Along each edge of an overhead conveyor for empty cans runs a side member 6,180 mm long, made of three equal lengths, and it is both the table's wall and its main beam. The belt, 1,230 wide, passes 10 mm inside the wall with its top level with the wall's upper edge; supports lie 170 mm lower, at 160, 3,310, 4,560 and 5,885 mm from the start, each taking an M8 screw 30 mm outside the wall's inner face. Each side carries 0.9 kN a metre and another 0.5 kN at 1,700 mm, in a dry hall where cans may rub, and 180 lengths are needed a year.

The longest span is 3,150 mm, and I have 170 mm of height. A folded channel uses that height well and leaves a smooth face to the belt. It is 3 mm stainless 304, so rubbing cans meet no paint.

The flanges point away from the belt. The lower one is 45 mm wide to take the support screws, and the upper one 25 mm. The span's moment is 1.12 + 0.39 = 1.5 kN m. A screw hole near mid-span leaves the section 25,500 mm³, and on those that is 59 MPa. It sags by about 3 mm.

Each length is 2,060 mm and is welded to the next. The supports fall at different places in each length, and at mirrored places on the other side. Every piece has all eight 9 mm holes, so that any length fits anywhere; with only its own, a length put in another's place couldn't be screwed down. They lie in the lower flange, 30 mm from the wall's inner face, at 160, 295, 440, 810, 1,250, 1,620, 1,765 and 1,900 mm from either end. The laser makes them in the flat sheet before the two folds.

CAD program (build123d, mm):

```python
"""Table side.

z runs along the length, x outward from the wall's inner face, and y up from the floor: the underside lies at y = 2280.
"""

from collections import defaultdict, namedtuple
from build123d import *

Z = Vector(0, 0, 1)
SIDES = (-1, 1)
STANDING = (Align.CENTER, Align.CENTER, Align.MIN)
Tube = namedtuple("Tube", "w h wall length bevel", defaults=[0])
Plate = namedtuple("Plate", "w h t")
Fold = namedtuple("Fold", "t length line")  # line: the middle of the sheet, from corner to corner
ScrewHole = namedtuple("ScrewHole", "at along d depth sunk")
BEND_RADIUS = 1.25  # inside, in sheet thicknesses
LEVEL = 2450
COLUMN_X = (865, 1095)
CROSS_HEIGHTS = (900, 2240)
CROSS_FLANGE = Plate(w=100, h=170, t=8)
CROSS_TIE = Tube(w=80, h=80, wall=3, length=2 * (COLUMN_X[0] - CROSS_FLANGE.t))
MESH_Y = (2290, 8650)
TABLE_BOTTOM = CROSS_HEIGHTS[1] + CROSS_TIE.h / 2
TABLE_FLANGE = 45
TABLE_END = Plate(w=180, h=130, t=15)
TABLE_SIDE = Fold(t=3, length=(MESH_Y[1] - MESH_Y[0] - TABLE_END.w) / 3,
        line=[(TABLE_FLANGE, TABLE_BOTTOM + 1.5), (1.5, TABLE_BOTTOM + 1.5), (1.5, LEVEL - 1.5), (25, LEVEL - 1.5)])
SUPPORTS = (160, 3310, 4560, 5885)  # from the table's start
SUPPORT_SCREW = (30, 9)  # from the wall's inner face; the clearance hole for M8


def folded_section(fold):
    corners = [Vector(*point) for point in fold.line]
    normals = [Z.cross(b - a).normalized() for a, b in zip(corners, corners[1:])]
    mitres = [normals[0], *((a + b) / (1 + a.dot(b)) for a, b in zip(normals, normals[1:])), normals[-1]]
    faces = {side: [corner + mitre * side * fold.t / 2 for corner, mitre in zip(corners, mitres)] for side in SIDES}
    with BuildSketch() as section:
        Polygon(*faces[-1], *faces[1][::-1], align=None)
        for k, (a, b) in enumerate(zip(normals, normals[1:]), 1):
            for side in SIDES:
                outside = side * a.cross(b).Z < 0
                fillet(section.vertices().sort_by_distance(faces[side][k])[0], (BEND_RADIUS + outside) * fold.t)
    return section.sketch


def screw_holes(piece):
    """Cuts the holes that HOLES lists for this piece."""
    for along, d, depth, sunk in sorted({(hole.along, hole.d, hole.depth, hole.sunk) for hole in HOLES[piece]}):
        mouths = sorted(hole.at for hole in HOLES[piece] if (hole.along, hole.d, hole.depth, hole.sunk) == (along, d, depth, sunk))
        with Locations(*[Plane(mouth, z_dir=along).location for mouth in mouths]):
            Cylinder(d / 2, depth, align=STANDING, mode=Mode.SUBTRACT)
            if sunk:
                Cone(sunk / 2, 0, sunk / 2, align=STANDING, mode=Mode.SUBTRACT)


HOLES = defaultdict(set)
for support in SUPPORTS:
    place = support % TABLE_SIDE.length  # in its own length; mirrored on the table's other side
    for z in (place, TABLE_SIDE.length - place):
        HOLES["Table side"].add(ScrewHole((SUPPORT_SCREW[0], TABLE_BOTTOM, z), (0, 1, 0), SUPPORT_SCREW[1], TABLE_SIDE.t, 0))

with BuildPart() as piece:
    extrude(folded_section(TABLE_SIDE), TABLE_SIDE.length, dir=Z)
    screw_holes("Table side")

result = piece.part
```
